Lid of a robot arm's cover, and the panel for its cables and air. Lengths run from the elbow axis, heights from the arm's underside, in mm.

- Two side skins carry it: flat at height 260 to length 131, up 30° to length 252, upright to 409, then flat. Outline 110 wide with round ends, centres 350 apart.
- Fourteen M4 nuts, 46 to each side: lengths 12, 120, 265, 338; 19 and 122 up the slope; height 369 on the riser. One M4 at each end, 47.5 beyond the end centres.
- On the slope, measured uphill from its foot: 15-pole D-sub socket at 20; three M12 air unions at 42, 24 apart; M32 conduit gland at 83 with a locking bracket's M4 screw 33 from it, at 235° from uphill; M4 earth stud at 88, 36 to one side.
- A swinging conduit tugs at the gland.
- Parts inside reach 407. 300 a year.

One strip can follow the whole step, so I laser-cut it with all its holes and bend it three times: 30° into the slope, 60° more into the riser, 90° back to level. That leaves no joint across the top where dust could enter. The sheet is 1.5 mm 5052, which takes these bends at a radius of one thickness.

The underside lies on the skins at 260 and 409, so the parts inside keep 2 mm. The outline matches the skins' outer faces. Holes for the M4 screws are 4.5 mm, to allow for the spread of three bends.

The gland's hole is 32.5 mm, with the bracket's screw beside it. The socket's cut-out runs into open slots for its jack posts. The earth stud gets a 4 mm hole to be pressed into. Edges are brushed, then the plate is painted. The stud's hole, the metal round it on the inside and the spots under the heads of the M4 screws into the skins are masked, since paint there would cut the plate and the skins off from earth.

The part in FreeCAD (millimetres):

```python
"""Top plate."""

import math
import FreeCAD as App
import Part
from FreeCAD import Vector


def polar(radius, angle):
    return radius * math.cos(math.radians(angle)), radius * math.sin(math.radians(angle))


OUTER_LINK = 350
CLEAR = {3: 3.4, 4: 4.5, 5: 5.5, 6: 6.6, 8: 9, 10: 11}  # ISO 273 medium
EDGE_BREAK = 0.3  # of the cut edges that a hand meets, which are brushed
SKIN = 1.5
STUD_HOLE = 4
GLAND_HOLE = 32.5
UNION_THREAD = 12
SOCKET_CUT = (11.4, 28.8)
SOCKET_PITCH = 33.3
SOCKET_HOLE = 3.2
KEEPER_SCREW = 33
ARM_HALF = 55
SEAM = 70
LOW_TOP, TALL_TOP, SLOPE_FROM, RISER_X, SLOPE = 260, 409, 131, 252, 30
STEP_TOP = LOW_TOP + (RISER_X - SLOPE_FROM) * math.tan(math.radians(SLOPE))
END_SCREW = 47.5
TAB_SCREW = 46
LOW_TABS, SLOPE_TABS, RISER_TAB, TALL_TABS = (12, 120), (19, 122), 369, (265, 338)
TABS = [*((x, LOW_TOP, 0) for x in LOW_TABS),
        *((SLOPE_FROM + polar(s, SLOPE)[0], LOW_TOP + polar(s, SLOPE)[1], SLOPE) for s in SLOPE_TABS),
        (RISER_X, RISER_TAB, 90),
        *((x, TALL_TOP, 0) for x in TALL_TABS)]  # x, z and the slant of the edge
ARM_GLAND, ARM_KEEPER, ARM_UNIONS, ARM_SOCKET = (83, 0), 235, [(42, y) for y in (-24, 0, 24)], (20, 0)
ARM_EARTH = (88, 36)  # a flush stud


def pos(x, y, z):
    return App.Placement(Vector(x, y, z), App.Rotation())


def tab_at(x, z, slant):
    return App.Placement(Vector(x, 0, z), App.Rotation(Vector(0, 1, 0), -slant))


ON_SLOPE = tab_at(SLOPE_FROM, LOW_TOP, SLOPE) * pos(0, 0, SKIN)


def beyond(centre, reach, angle):
    return centre[0] + polar(reach, angle)[0], centre[1] + polar(reach, angle)[1]


def outline(corners):
    """A face through corners (x, z), or (x, z, radius) where they are round; the last one is sharp."""
    points = [Vector(c[0], 0, c[1]) for c in corners]
    edges = []
    last = points[-1]
    for i, corner in enumerate(corners):
        point = start = end = points[i]
        if len(corner) > 2:
            radius = corner[2]
            to_last = (points[i - 1] - point).normalize()
            to_next = (points[(i + 1) % len(points)] - point).normalize()
            half = to_last.getAngle(to_next) / 2
            start = point + to_last * (radius / math.tan(half))
            end = point + to_next * (radius / math.tan(half))
            middle = point + (to_last + to_next).normalize() * (radius / math.sin(half) - radius)
        edges.append(Part.LineSegment(last, start).toShape())
        if len(corner) > 2:
            edges.append(Part.Arc(start, middle, end).toShape())
        last = end
    return Part.Face(Part.Wire(edges))


def through(places, d, depth):
    """Cutters that run 1 mm past both sides of the sheet."""
    drill = Part.makeCylinder(d / 2, depth + 2, Vector(0, 0, -depth - 1))
    return [drill.transformed(place.toMatrix()) for place in places]


def stadium(pitch, half):
    """A slot along X, centred on the origin."""
    x = pitch / 2
    return Part.Face(Part.Wire([
        Part.LineSegment(Vector(-x, -half, 0), Vector(x, -half, 0)).toShape(),
        Part.Arc(Vector(x, -half, 0), Vector(x + half, 0, 0), Vector(x, half, 0)).toShape(),
        Part.LineSegment(Vector(x, half, 0), Vector(-x, half, 0)).toShape(),
        Part.Arc(Vector(-x, half, 0), Vector(-x - half, 0, 0), Vector(-x, -half, 0)).toShape(),
    ]))


def socket_cutout(depth):
    """The D-sub's cut-out, with open slots for its jack posts."""
    width, length = SOCKET_CUT
    opening = Part.makeBox(width, length, depth + 2, Vector(-width / 2, -length / 2, -depth - 1))
    slot = stadium(SOCKET_PITCH, SOCKET_HOLE / 2).rotated(Vector(0, 0, 0), Vector(0, 0, 1), 90)
    posts = slot.translated(Vector(0, 0, -depth - 1)).extrude(Vector(0, 0, depth + 2))
    return opening.fuse(posts).removeSplitter()


def is_cut(face):
    """Whether the face lies on the plate's outer contour."""
    if isinstance(face.Surface, Part.Cylinder):
        return math.isclose(face.Surface.Radius, ARM_HALF, abs_tol=1e-6)
    return math.isclose(abs(face.CenterOfMass.y), ARM_HALF, abs_tol=1e-6)


def rim_of(faces):
    """The edges that these faces don't share."""
    edges = [edge for face in faces for edge in face.Edges]
    return [edge for edge in edges if sum(edge.isSame(other) for other in edges) == 1]


def tab_screws(side, z):
    return [tab_at(*tab) * pos(0, side * TAB_SCREW, z) for tab in TABS]


END_SCREWS = [pos(-END_SCREW, 0, LOW_TOP + SKIN), pos(OUTER_LINK + END_SCREW, 0, TALL_TOP + SKIN)]


def slope_holes():
    return [([ARM_GLAND], GLAND_HOLE), (ARM_UNIONS, UNION_THREAD + 0.3), ([beyond(ARM_GLAND, KEEPER_SCREW, ARM_KEEPER)], CLEAR[4]), ([ARM_EARTH], STUD_HOLE)]


def mitre(angle):
    return SKIN * math.tan(math.radians(angle / 2))


t, back, front = SKIN, -ARM_HALF - 1, OUTER_LINK + ARM_HALF + 1
under = [(back, LOW_TOP), (SLOPE_FROM, LOW_TOP, 2 * t), (RISER_X, STEP_TOP, 2 * t), (RISER_X, TALL_TOP, t), (front, TALL_TOP)]
over = [(back, LOW_TOP + t), (SLOPE_FROM - mitre(SLOPE), LOW_TOP + t, t), (RISER_X - t, STEP_TOP + mitre(90 - SLOPE), t), (RISER_X - t, TALL_TOP + t, 2 * t), (front, TALL_TOP + t)]

sheet = outline(under + over[::-1]).translated(Vector(0, -ARM_HALF - 1, 0)).extrude(Vector(0, 2 * (ARM_HALF + 1), 0))
plan = stadium(OUTER_LINK, ARM_HALF).translated(Vector(OUTER_LINK / 2, 0, SEAM))
plate = sheet.common(plan.extrude(Vector(0, 0, TALL_TOP))).Solids[0]

plate = plate.makeChamfer(EDGE_BREAK, rim_of([face for face in plate.Faces if is_cut(face)]))

holes = through(tab_screws(-1, t) + tab_screws(1, t) + END_SCREWS, CLEAR[4], t)
for places, d in slope_holes():
    holes += through([ON_SLOPE * pos(x, y, 0) for x, y in places], d, t)
holes.append(socket_cutout(t).transformed((ON_SLOPE * pos(*ARM_SOCKET, 0)).toMatrix()))

result = plate.cut(holes)
Part.show(result)
```
